A robot's charging and water station, about 40 kg, stands on this part, 300 a year, indoors on floors that get wet. Distances are from the rear face of its sheet-metal back, and sideways from the docking axis, positive to the left as one faces the station: two levelling skids take M8 screws 37 and 172 mm forward, at −372 and 82; a steel docking column, 146 mm wide and 40 deep, stands with its front at 197, and a 20 mm square door post at 182 and −402. Two M5 screws from above hold each unit: charger at 29 and 165 (−260), waste pump at 12 and 138 (0), fill pump at 16 and 142 (−105), valve at 72 and 138 (85). The outer cover runs from −425 to 135 at the back, narrows by 3° a side, and has a front recess whose face is at 213; docking pushes the column's foot toward the wall with about 910 N.

Column, back and door post are all welded to this part, so it is mild steel: a flat 4 mm plate, laser cut and painted with the rest. The 910 N lies in the plate's own plane, where it is stiff.

Between the skids it spans 454 mm. Even if the plate alone carried the 40 kg, spread evenly, 392 × 454 / 8 = 22,200 N mm on about 204 mm of net width gives 41 MPa.

The outline follows the cover, 1 mm inside its flanks, and ends in front at the face of the recess, so no edge sticks out at toe height. At the back it runs 4 mm past the sheet, as a ledge for the weld.

Nobody can hold a nut underneath once the station stands. So eight 6.4 mm holes take M5 clinch nuts, pressed in from below, and every unit is screwed on from above. Four 9 mm holes take the skids' screws.

The part in CadQuery (millimetres):

```python
"""Dock base. x runs toward the wall, and the rear face of the back is at x = 1337; y runs from the docking axis to the left, as one faces the station; z runs up from the floor."""

import math
import cadquery as cq

DOCK_X = (1108, 1337)
DOCK_Y = (-425, 135)
DOCK_LOW = 22
DOCK_DRAFT = 3
DOCK_UNITS = {"Fill valve": (1232, 85, 50, 45, 75), "Drain pump": (1262, 0, 110, 80, 110), "Fill pump": (1258, -105, 110, 70, 90), "Charger": (1240, -260, 120, 190, 330)}
DOCK_FEET_Y = (-372, 82)
DOCK_FEET_X = (1165, 1300)
SIDES = (-1, 1)  # right, left


def sin(a):
    return math.sin(math.radians(a))


def cos(a):
    return math.cos(math.radians(a))


CLINCH = {4: (5.4, 7.9, 2), 5: (6.4, 8.7, 2), 6: (8.7, 11, 4)}  # hole, across, high


def ears(x, y, length, *rest):
    return [(x + s * (length / 2 + 8), y) for s in SIDES]


DOCK_SLOPE = sin(DOCK_DRAFT) / cos(DOCK_DRAFT)


def dock_side(side, x, lift=0.0):
    """A point on the dock's right (-1) or left flank."""
    y = DOCK_Y[side > 0] - side * (DOCK_X[1] - x) * DOCK_SLOPE
    return (x - lift * sin(DOCK_DRAFT), y + lift * side * cos(DOCK_DRAFT))


result = (
    cq.Workplane("XY", origin=(0, 0, DOCK_LOW - 4))
    .polyline([
        dock_side(-1, DOCK_X[0] + 16, -1),
        dock_side(-1, DOCK_X[1] + 4, -1),
        dock_side(1, DOCK_X[1] + 4, -1),
        dock_side(1, DOCK_X[0] + 16, -1),
    ])
    .close()
    .extrude(4)
    .edges("|Z").edges("<X").fillet(30)
    .edges("|Z").edges(">X").fillet(2)
    .faces(">Z").workplane(origin=(0, 0, DOCK_LOW))
    .pushPoints([(x, y) for x in DOCK_FEET_X for y in DOCK_FEET_Y])
    .hole(9)
    .faces(">Z").workplane(origin=(0, 0, DOCK_LOW))
    .pushPoints([e for unit in DOCK_UNITS.values() for e in ears(*unit)])
    .hole(CLINCH[5][0])
)
```
